Needed: a support between the frame of an instrument desk and its worktop, a 2 mm steel sheet with a large opening for a stone base.

- The same piece lies in three places: on the front rail, and on the left and right rails, each centred on its rail. All are steel tube 40 mm wide; the side rails are 481 mm long.
- From the rails' tops to the worktop's underside is 25 mm.
- At the front, a cable hole of 32 mm goes through the worktop, 260 mm to the right of the rail's middle and 27.5 mm behind its axis.
- At the sides, the opening for the stone starts 28 mm inward from the rail's axis. Nothing may reach into it, or leaning on the desk would disturb the measurement.
- People lean on the worktop with 500 N.
- Yearly need: 360.

A 2 mm sheet with a hole in its middle dips when someone leans on it, so it needs support along the rails. The space is 25 mm high and the rails are 40 mm wide. Rectangular tube 40 x 25 x 2, laid flat, fills both without packing.

The length is 470 mm. At the front the piece then ends 235 mm from the middle, 9 mm short of the cable hole measured along the rail. The same length fits on the 481 mm side rails, so one saw cut serves all three places. At the sides the tube's edge stays 8 mm away from the stone's opening.

The load goes straight down through the two upright walls. Even if 500 N bears on only 40 mm of length, the stress is 500 / (2 x 2 x 40) = 3 MPa. S235 is chosen for welding to rail and worktop, and the tube is powder-coated with the cabinet.

CAD program (build123d, mm):

```python
"""Worktop bearer."""

from build123d import *

UP = (0, 0, 1)
RIGHT = (1, 0, 0)
BACK = (0, 1, 0)
CUT = Mode.SUBTRACT


def both(half, middle=0):
    return (middle - half, middle + half)


PLATE = 2
WORKTOP_Z = 762
SKIN_TOP = WORKTOP_Z - PLATE
TUBE, TUBE_WALL = 40, 3  # frame
FRAME_TOP = 735
BEARER_X = 235


def across(axis, at):
    """The sketch plane square to an axis. Its coordinates are (y, z), (x, z) or (x, y)."""
    return {"x": Plane.YZ.offset(at), "y": Plane.XZ.offset(-at), "z": Plane.XY.offset(at)}[axis]


def push(sketch, axis, span, mode=Mode.ADD):
    """Extrudes a flat sketch along an axis, between two coordinates."""
    extrude(across(axis, min(span)) * sketch, abs(span[1] - span[0]), dir={"x": RIGHT, "y": BACK, "z": UP}[axis], mode=mode)


def outline(points):
    """A sketch through corners (u, v) or (u, v, radius)."""
    with BuildSketch() as sketch:
        Polygon(*[point[:2] for point in points], align=None)
        for u, v, radius in [point for point in points if len(point) == 3]:
            fillet(sketch.vertices().sort_by_distance((u, v, 0))[0], radius)
    return sketch.sketch


def prism(axis, points, span, mode=Mode.ADD):
    push(outline(points), axis, span, mode)


def rounded(us, vs, radius):
    """The corners of a rounded rectangle, anticlockwise."""
    return [(us[0], vs[0], radius), (us[1], vs[0], radius), (us[1], vs[1], radius), (us[0], vs[1], radius)]


def corner(before, here, after):
    """The mitre that shifts a corner one unit to the left of its path, and whether the path turns left there."""
    ways = [(Vector(b[:2]) - Vector(a[:2])).normalized() for a, b in ((before, here), (here, after)) if a and b]
    first, last = (Vector(-way.Y, way.X) for way in (ways[0], ways[-1]))
    return (first + last) / (1 + first.dot(last)), first.cross(last).Z > 0


def inset(points, by):
    """An anticlockwise outline, moved inward."""
    moved = []
    for before, here, after in zip(points[-1:] + points[:-1], points, points[1:] + points[:1]):
        mitre, left = corner(before, here, after)
        moved.append((here[0] + mitre.X * by, here[1] + mitre.Y * by, *(r - by if left else r + by for r in here[2:])))
    return moved


def box_tube(axis, length, height=TUBE, wall=TUBE_WALL):
    section = rounded(both(TUBE / 2), both(height / 2), wall + 1)
    prism(axis, section, both(length / 2))
    prism(axis, inset(section, wall), both(length / 2), CUT)


with BuildPart() as bearer:
    box_tube("x", 2 * BEARER_X, SKIN_TOP - FRAME_TOP, PLATE)

result = bearer.part
```
